Drive shaft from differential to rear wheel, one per side, on a petrol buggy.

Both ends work in slotted cups: bore 12.2 mm, slots 3.6 mm wide, 17 mm outside. With the car at rest the working centres are 83 mm apart across the car and 15.3 mm in height, the wheel's end lower. The inner cup's mouth is 7 mm from its centre, with a 1.2 mm chamfer; its floor is 7 mm beyond the centre, and the outer cup's floor 9 mm.

As the wheel moves, the shaft tilts up to 21° either way, and its outer end slides about 3 mm in all. Peak torque is 6.7 N m; the shaft turns at up to 1,435 rpm. Standard 3 x 16 mm hardened dowel pins are in stock.

The cups are greased but open to grit. 4,000 a year.

Torque passes at any tilt if a ball centres each end and a cross pin drives in the slots. The balls are 12 mm, 84.4 mm apart, with 0.1 mm of room round them.

The shank is 7 mm. At 6.7 N m its shear stress is 16 × 6,700 / (π × 7³) = 100 MPa. An 8 mm shank would be stronger, but at 21° it would touch the inner cup's bore.

Each ball is cut flat 4.5 mm beyond its centre. With the shaft in line, that leaves 2.5 mm to the inner cup's floor, and 4.5 mm to the outer one's, where the shaft slides. The pins are pressed into 2.97 mm reamed holes. Each pin end pushes on its slot with about 480 N.

I choose 42CrMo4 for shock at the pin holes. Balls and shank are copy turned in one piece against the tailstock, and both cross holes are then drilled and reamed.

The part in FreeCAD (millimetres):

```python
"""Dogbone. From the middle of one ball to the middle of the other."""

import FreeCAD as App
import Part
from FreeCAD import Vector
from math import hypot, sqrt

WHEELBASE, AXLE_Z = 480, 60
MODULE = 1.5
PINION_TEETH = 18
SPUR_TEETH = 46
LAY_TEETH = 16
MAIN_TEETH = 48
CRANK_Y = 387
CRANK_Z = 92
LAY_Y = CRANK_Y + MODULE * (PINION_TEETH + SPUR_TEETH) / 2
DIFF_Z = CRANK_Z - sqrt((MODULE * (LAY_TEETH + MAIN_TEETH) / 2) ** 2 - (WHEELBASE - LAY_Y) ** 2)
DOG_BALL = 12
DOG_D = 7
INNER_CUP = 46
OUTER_CUP = 129


def reach(a, b):
    return hypot(*(q - p for p, q in zip(a, b)))


DOGBONE = reach((INNER_CUP, DIFF_Z), (OUTER_CUP, AXLE_Z))


def rod(a, b, d):
    a, b = Vector(*a), Vector(*b)
    return Part.makeCylinder(d / 2, (b - a).Length, a, b - a)


def ball(z):
    sphere = Part.makeSphere(DOG_BALL / 2)
    sphere.Placement = App.Placement(Vector(0, 0, z), App.Rotation(Vector(0, 0, 1), 90))
    return sphere


DOG_PIN, DOG_END = 2.97, 4.5  # a 3 mm pin is pressed in

part = rod((0, 0, 0), (0, 0, DOGBONE), DOG_D)
part = part.multiFuse([ball(0), ball(DOGBONE)]).removeSplitter()
part = part.common(rod((0, 0, -DOG_END), (0, 0, DOGBONE + DOG_END), 20))
for z in (0, DOGBONE):
    part = part.cut(rod((-DOG_BALL, 0, z), (DOG_BALL, 0, z), DOG_PIN))

result = part
Part.show(result)
```
